In a robot's shoulder, a drum-shaped drive lies level above a bracket. This piece holds the drum's driven end to the bracket and limits the arm's swing. Origin: the drive's axis at the drum's end face; y outward, z up.

- Drum Ø62: M2.5 threads on Ø55.5 at 0, 60, 120, 150, 180, 240, 270 and 300° from straight down toward −x; Ø2.5 pins at 15 and 165°. A Ø43 flange turns in the middle.
- Bracket, side face at y = 0: M3 threads at x ±15, z −45 and −30; Ø3 pins, 2 proud, at x ±15, z −37.5.
- Arm's fork: round end R22, blended R12 into a leg 32 wide, y 4.5 to 8.5; beyond 35 from the axis it reaches in to y = −1.5. It swings from −100 to 105° from upright (+ toward +x) and must stop within 2° more.
- Nothing below z = −50.
- The arm's shell turns with the fork, and leaves about R29 free round the axis at y = 8.
- Peak torque 45 N m, speed up to 180°/s; the arm carries 3 kg up to 0.63 m from the axis, and itself has some 3 kg, centred about 0.3 m out. Indoors; 1,000 yearly.

The fork passes 4.5 mm from the drum's face, so the plate is 4 mm thick and leaves 0.5 mm of running gap. Its round end has the drum's own radius, 31 mm, inside the 35 mm where the fork steps in. A 41 mm leg runs down to the bracket. If this plate took the whole 45 N m, the leg would see 45,000/(4 x 41²/6) = 40 MPa, or about 60 across its screw holes, which is easy even for 6061-T6.

Two stop lugs are left standing 4 mm proud, in gaps between the screws. They meet the fork's leg 1° past each limit, over 3.5 mm of its thickness. At a lever of about 21 mm the force is 2,100 N, on some 15 mm²: 140 MPa. That is only the contact pressure. Each lug is 3.5 mm wide and some 9.5 mm long, and the force crosses it at 47°, 2.25 mm above its root, which bends at 2,100 x 2.25 x (0.73/(9.5 x 3.5²/6) + 0.68/(3.5 x 9.5²/6)) = 240 MPa. At both stops the arm is past level, so the carried 3 kg add 18 N m and its own weight about 9, which makes it about 385.

6061-T6 yields at about 275 MPa, so lugs of it would be left bent. The plate is therefore made of 7075-T6, which yields at about 500. That is enough for the bending under this steady push only.

At 180°/s the carried 3 kg alone bring 0.5 x 3 x (0.63 x 3.14)² = 5.9 J. To halt them in the 1° that is left takes 5.9/0.0175 = 340 N m on average, or some 1,800 MPa at the lug's root. A run-in at full speed thus breaks a lug of either alloy, and the arm doesn't stop within its 2°. So the designer of the arm's control is asked to slow this joint to 5°/s at most by the time it reaches either limit, which leaves less than 0.01 J. With that slowing at work, both stops must still be run at with full speed and load on a trial arm, then pushed at with the full 45 N m, and neither lug may be left bent: the push meets a lug at its end and so twists it too, which the sums above leave out. If the slowing fails, a lug can break, so people must keep out of the arm's reach while it runs.

The plate is milled down round the lugs, then cut out and drilled from the same side. A Ø44 hole clears the flange. Screws are countersunk, so no head stands in the fork's way. The bracket's pins enter blind holes from the inner side. A shallow groove at the foot marks zero.

The part in CadQuery (millimetres):

```python
"""Shoulder drive plate, of aluminium 7075-T6 for the sake of its stop lugs. The program's origin is on the robot's mounting face, under the middle of the drum; the brief's origin lies at (0, 32.5, 138)."""

import math
import cadquery as cq

SHOULDER_HEIGHT = 138
J2_RANGE = (-100, 105)
OVERTRAVEL = 2  # degrees at most from the controller's limit to the stop
CLEARANCE = {2.5: 2.9, 3: 3.4}
DOWEL_PLAY = 0.06  # in the piece that slips over a pair of dowels
SIX = tuple(range(0, 360, 60))
MOUNT_DOWEL_ANGLES = (15, 165)
BRACKET_FOOT = 89
SIDE_PLATE_WIDTH = 41
SIDE_PLATE_T = 4
ZERO_MARK = 5
BRACKET_SCREWS_AT = (15, (93, 108))
J2_STOP = (25, 28.5, 57)
LUG_HEIGHT = 4
FORK_HALF = 16

# The large drive
DRIVE_D = 62
DRIVE_LENGTH = 65
FLANGE_D = 43
MOUNT_CIRCLE = 55.5
MOUNT_M = 2.5
MOUNT_ANGLES = (*SIX, 150, 270)

BRACKET_M = 3
BRACKET_DOWEL_OUT = 2
INSIDE = DRIVE_LENGTH / 2
SIDE_PLATE_OUT = INSIDE + SIDE_PLATE_T


def polar(r, angle):
    return r * math.cos(math.radians(angle)), r * math.sin(math.radians(angle))


def circle_of(d, angles):
    return [polar(d / 2, a) for a in angles]


def sink(m):
    """The diameter of a 90 degree countersink."""
    return round(2.24 * m + 0.05, 1)


def flank(z):
    """A workplane on the plate's outside, with x across and z up; it extrudes toward -y."""
    return cq.Workplane("XZ", origin=(0, SIDE_PLATE_OUT, z))


def stop_lugs(stop, half, travel):
    """Seen along y: a lug beside the fork's leg at each end of its travel."""
    inner, outer, reach = stop
    lugs = []
    for end, way in zip(travel, (-1, 1)):
        ring = flank(SHOULDER_HEIGHT).circle(outer).circle(inner).extrude(-LUG_HEIGHT)
        wedge = (
            flank(SHOULDER_HEIGHT)
            .transformed(rotate=(0, 0, -end - way * OVERTRAVEL / 2))
            .polyline([
                (way * half, half / math.tan(math.radians(reach))),
                (way * half, 2 * outer),
                polar(2 * outer, 90 - way * reach),
            ])
            .close()
            .extrude(-LUG_HEIGHT)
        )
        lugs.append(ring.intersect(wedge))
    return lugs


# A round end about the drive's axis, on a leg that runs down to the foot
leg = SHOULDER_HEIGHT - BRACKET_FOOT
plate = (
    flank(SHOULDER_HEIGHT)
    .circle(DRIVE_D / 2)
    .extrude(SIDE_PLATE_T)
    .union(flank(SHOULDER_HEIGHT - leg / 2).rect(SIDE_PLATE_WIDTH, leg).extrude(SIDE_PLATE_T))
)
plate = plate.edges("|Y and <Z").fillet(0.5)
blend_z = SHOULDER_HEIGHT - math.sqrt((DRIVE_D / 2) ** 2 - (SIDE_PLATE_WIDTH / 2) ** 2)
plate = (
    plate.edges("|Y")
    .edges(cq.selectors.BoxSelector(
        (-SIDE_PLATE_WIDTH / 2 - 1, INSIDE, blend_z - 1),
        (SIDE_PLATE_WIDTH / 2 + 1, SIDE_PLATE_OUT, blend_z + 1),
    ))
    .fillet(6)
)

plate = plate.cut(flank(BRACKET_FOOT).slot2D(2 * ZERO_MARK, 1.1, 90).extrude(0.3))
for lug in stop_lugs(J2_STOP, FORK_HALF, J2_RANGE):
    plate = plate.union(lug)

# The drive's opening, screws and dowels
drive = cq.Workplane(cq.Plane(origin=(0, SIDE_PLATE_OUT, SHOULDER_HEIGHT), xDir=(0, 0, -1), normal=(0, 1, 0)))
plate = plate.copyWorkplane(drive).pushPoints([(0, 0)]).hole(FLANGE_D + 1)
plate = (
    plate.copyWorkplane(drive)
    .pushPoints(circle_of(MOUNT_CIRCLE, MOUNT_ANGLES))
    .cskHole(CLEARANCE[MOUNT_M], sink(MOUNT_M), 90)
)
plate = (
    plate.copyWorkplane(drive)
    .pushPoints(circle_of(MOUNT_CIRCLE, MOUNT_DOWEL_ANGLES))
    .hole(MOUNT_M + DOWEL_PLAY)
)

# The bracket's screws, and its dowels midway between them
screw_x, screw_heights = BRACKET_SCREWS_AT
plate = (
    plate.copyWorkplane(cq.Workplane("ZX", origin=(0, SIDE_PLATE_OUT, 0)))
    .pushPoints([(z, x) for x in (-screw_x, screw_x) for z in screw_heights])
    .cskHole(CLEARANCE[BRACKET_M], sink(BRACKET_M), 90)
)
dowel_r = (BRACKET_M + DOWEL_PLAY) / 2
drilled = BRACKET_DOWEL_OUT + 0.2 + 0.6
for x in (-screw_x, screw_x):
    dowel_hole = (
        cq.Workplane("XY", origin=(x, INSIDE, sum(screw_heights) / 2))
        .polyline([
            (0, 0),
            (dowel_r, 0),
            (dowel_r, drilled),
            (0, drilled + dowel_r * math.tan(math.radians(20))),
        ])
        .close()
        .revolve(360, (0, 0, 0), (0, 1, 0))
    )
    plate = plate.cut(dowel_hole)

result = plate
```
